- A 0.73 kg drone lands on its foam belly, on grass and gravel, hundreds of times. This part takes the wear.
- It is glued on a flat of the belly. The flat is 88 mm wide at 110 mm behind the nose, 96 at 156 and about 70 at 274.
- It must leave these openings in the foam free (x to the right of the centre line, then distance behind the nose):
  - camera lens: 45 mm across at x 8, 222
  - ground sensor: 15 across at x -30.5, 222.1
  - four drains: 4 across at x ±20, 163.5 and x ±30, 252.3
- Weight counts: aim below 10 g.
- Wet ground, up to 40 °C.
- Yearly need: 1,500.

A flat seat allows a flat part, so I cut it from polycarbonate sheet on a steel-rule die. One stroke makes the outline and all six openings, and no mould is needed.

The sheet is 0.5 mm thick. At 88 x 164 mm less the openings it weighs about 7 g; 1 mm would weigh twice that and miss the aim.

It runs from 110 to 274 mm behind the nose, which covers the camera and the drains. The flat narrows toward its rear end, so the corners have a radius of 22 mm. They stay on the flat, and leave no square corner for grass to catch and peel.

The openings have the same diameters as those in the foam, so the sheet neither shades a lens nor dams a drain.

The model, in FreeCAD:

```python
"""Belly skid. x runs to the right, y forward from the nose, z up from the skid's underside. A station is a distance behind the nose, so it lies at negative y."""

import FreeCAD as App
import Part
from FreeCAD import Vector


SKID_W, SKID_FRONT, SKID_REAR, SKID_T, SKID_R = 88, 110, 274, 0.5, 22
DECK_LEDGE = 46
CAMERA_SIZE = (92.5, 52.5, 21.5)
CAMERA_STATION = 222
CAMERA_HEADROOM = 1
LENS_X = 8
LENS_HOLE = 45
CAMERA_FLOOR = DECK_LEDGE - CAMERA_HEADROOM - CAMERA_SIZE[2]
CAMERA_TILT = 9
CHANNEL_TURN = 252.3
SENSOR_X = -30.5
SENSOR_DEPTH = 7
SENSOR_LENS_Y = 2
SENSOR_LENS_L = 13
SENSOR_HOLE = 15
DRAIN_D, DRAINS = 4, [(20, 163.5), (30, CHANNEL_TURN)]  # diameter; x and station on either side
CAMERA = App.Placement(Vector(0, -CAMERA_STATION, CAMERA_FLOOR), App.Rotation(Vector(1, 0, 0), -CAMERA_TILT))
SENSOR = App.Placement(CAMERA.multVec(Vector(SENSOR_X, 0, -SENSOR_DEPTH)), CAMERA.Rotation)


def belly_holes():
    """x, station and diameter of the openings for both lenses, and of the drains."""
    barrel = SENSOR.multVec(Vector(0, SENSOR_LENS_Y, -SENSOR_LENS_L / 2))
    return [(LENS_X, CAMERA_STATION, LENS_HOLE), (SENSOR_X, round(-barrel.y, 1), SENSOR_HOLE), *[(way * x, station, DRAIN_D) for x, station in DRAINS for way in (1, -1)]]


skid = Part.makeBox(SKID_W, SKID_REAR - SKID_FRONT, SKID_T, Vector(-SKID_W / 2, -SKID_REAR, 0))
skid = skid.makeFillet(SKID_R, [e for e in skid.Edges if e.BoundBox.ZLength > SKID_T / 2])
for x, station, d in belly_holes():
    skid = skid.cut(Part.makeCylinder(d / 2, SKID_T, Vector(x, -station, 0)))

result = skid
Part.show(result)
```
